On a belt sander the belt's arm swings on a round boss of the motor. Boss and collar are both aluminium and would gall. Design the bearing between them.

- Datum: the boss's axis and the middle of the collar's width.
- Boss: 79.94 mm across, 24 mm long.
- Collar: 82 mm bore, 24 mm wide, split by a 3 mm slit. A pinch screw closes it on the boss to lock the arm.
- A stop screw passes through the collar 135 degrees from the slit, in the middle of the width. Its 5.5 mm dog reaches into a groove in the boss, and may key the bearing to the collar.
- Load: 450 N across the axis and a tilting moment of 44 N·m.
- Movement: 90 degrees by hand, a few times a day. Greased once, at assembly.
- Fine dust.
- Quantity: 3,000 a year.

The gap between boss and collar leaves room for a 1 mm wall. The tilting moment loads the edges most: 44,000 / (80 × 23² / 6) = 6 MPa. Phosphor bronze carries that easily at hand speed and doesn't gall on aluminium.

A solid bush would resist the pinch screw. The liner is therefore an open ring, laser-cut from flat strip and rolled. Its gap of 5 degrees, about 3.5 mm, lies at the collar's slit, so both close together. It also lets the ring be sprung into the collar.

It is 23 mm wide, half a millimetre short of the collar at each side. A 5.8 mm hole, 135 degrees from the gap, takes the stop screw's dog and makes the liner turn with the collar. The sliding face is thus always the bore.

Eighteen 3 mm holes in two staggered rows store grease, since nobody will add any later. They are cut in the same laser pass.

The part in CadQuery (millimetres):

```python
"""Pivot liner. Its origin is on the motor's axis, in the middle of the collar."""

from math import cos, radians, sin
import cadquery as cq

SIDES = (-1, 1)
MOTOR_X = -32
SHELL_L = 160
SOCKET = 5
SHOULDER = 41
BOSS_D = 80
SHIELD_X = [MOTOR_X + s * (SHELL_L / 2 - SOCKET) for s in SIDES]
LEAD_IN = 0.5
BELT_X = 194
BED_W = 172
BED_LEFT = BELT_X - BED_W / 2
BRACKET_X = SHIELD_X[1] + SHOULDER
BRACKET_T = BED_LEFT - BRACKET_X
COLLAR_R = 51
ARM_SWING = 90
PIVOT_LINER_T, PIVOT_LINER_W, PIVOT_LINER_GAP, DOG_HOLE = 1, BRACKET_T - 2 * LEAD_IN, 5, 5.8  # gap: degrees, at the collar's slit
COLLAR_BORE, GREASE_HOLES = BOSS_D + 2 * PIVOT_LINER_T, (18, 3, 5.5)  # holes that keep the grease: how many, across, from the middle
STOP_ANGLE = ARM_SWING / 2 - 90


def polar(r, angle):
    return (r * cos(radians(angle)), r * sin(radians(angle)))


def rod(d, start, end):
    """A cylinder from point to point, for a boss or a hole."""
    way = cq.Vector(*end) - cq.Vector(*start)
    return cq.Workplane(cq.Plane(origin=start, xDir=(1, 0, 0), normal=way)).circle(d / 2).extrude(way.Length)


def pivot_liner_holes():
    """Diameter, x and angle from the slit of the dog's hole, and of two staggered rows for the grease."""
    count, d, row = GREASE_HOLES
    return [(DOG_HOLE, 0, STOP_ANGLE + 180)] + [(d, SIDES[k % 2] * row, (k + 0.5) * 360 / count) for k in range(count)]


end = 180 - PIVOT_LINER_GAP / 2
liner = (
    cq.Workplane("YZ")
    .moveTo(*polar(BOSS_D / 2, -end))
    .threePointArc((BOSS_D / 2, 0), polar(BOSS_D / 2, end))
    .lineTo(*polar(COLLAR_BORE / 2, end))
    .threePointArc((COLLAR_BORE / 2, 0), polar(COLLAR_BORE / 2, -end))
    .close()
    .extrude(PIVOT_LINER_W / 2, both=True)
)
for d, x, angle in pivot_liner_holes():
    liner = liner.cut(rod(d, (x, *polar(BOSS_D / 2 - 1, angle - 180)), (x, *polar(COLLAR_R, angle - 180))))

result = liner
```
